The front cross member of a vacuum lifter's frame closes the 296 mm gap between two side members of 50 mm square steel tube, flush with them above and below. A 10 mm steel base plate joins its inner side, and if the lifter is hoisted wrongly this plate loads it with up to 6.4 kN, up or down. On its outer face hangs a sheet-metal pump box, held by two M6 screws 62 mm either side of the middle and 10 mm below mid-height; the box wall must lie flat there, and nobody can reach behind the face once the frame is together. We need 400 a year for dry, dusty workshops.

The member has to fill a 296 mm gap, match a height of 50 mm and carry 6.4 kN between its ends. Rectangular S355 tube, 40 x 50 x 4, does this with two square saw cuts and welds readily to its neighbours. Taken as a beam on two supports with all the load in the middle, it sees 6.4 kN × 296/4 = 474 N m; over a section modulus of 8.1 cm³ that is about 58 MPa.

The pump box needs threads in a wall that can't be reached from behind, and 4 mm is thin for an M6 thread. I drill two 9 mm holes for blind rivet nuts, 62 mm either side of the middle and 10 mm below mid-height. Each is countersunk to 12 mm, so that the nut's head sinks into the wall and the box lies flat. A drilling jig places both holes in the outer wall only.

The part in build123d (millimetres):

```python
"""Front tube."""

from build123d import *

TUBE, TUBE_WALL, TUBE_R = 50, 4, 6
FRAME_Z = 85
TRAY = 296
CROSS_W = 40
RIVET_NUT_D = 9
RIVET_NUT_HEAD = 12
CROSS_BOLTS_X, CROSS_BOLTS_Z = (-62, 62), 75
MAX3 = (Align.CENTER, Align.CENTER, Align.MAX)
UP = (0, 0, 1)
BACK = (0, 1, 0)


def at(point, z=UP, x=None):
    """The place at point whose z axis runs along z."""
    return Location(Plane(origin=point, x_dir=x, z_dir=z))


def box_section(w, h):
    with BuildSketch() as s:
        RectangleRounded(w, h, TUBE_R)
        RectangleRounded(w - 2 * TUBE_WALL, h - 2 * TUBE_WALL, TUBE_R - TUBE_WALL, mode=Mode.SUBTRACT)
    return s.sketch


def rivet_nut_seats(places):
    with BuildPart() as p:
        with Locations(*places):
            Cylinder(RIVET_NUT_D / 2, 2 * TUBE_WALL, align=MAX3)
            Cone(RIVET_NUT_D / 2, RIVET_NUT_HEAD / 2, (RIVET_NUT_HEAD - RIVET_NUT_D) / 2, align=MAX3)
    return p.part


with BuildPart() as p:
    extrude(Plane.YZ * box_section(CROSS_W, TUBE), TRAY / 2, both=True)
    add(rivet_nut_seats([at((x, CROSS_W / 2, CROSS_BOLTS_Z - FRAME_Z), BACK) for x in CROSS_BOLTS_X]), mode=Mode.SUBTRACT)

result = p.part
```
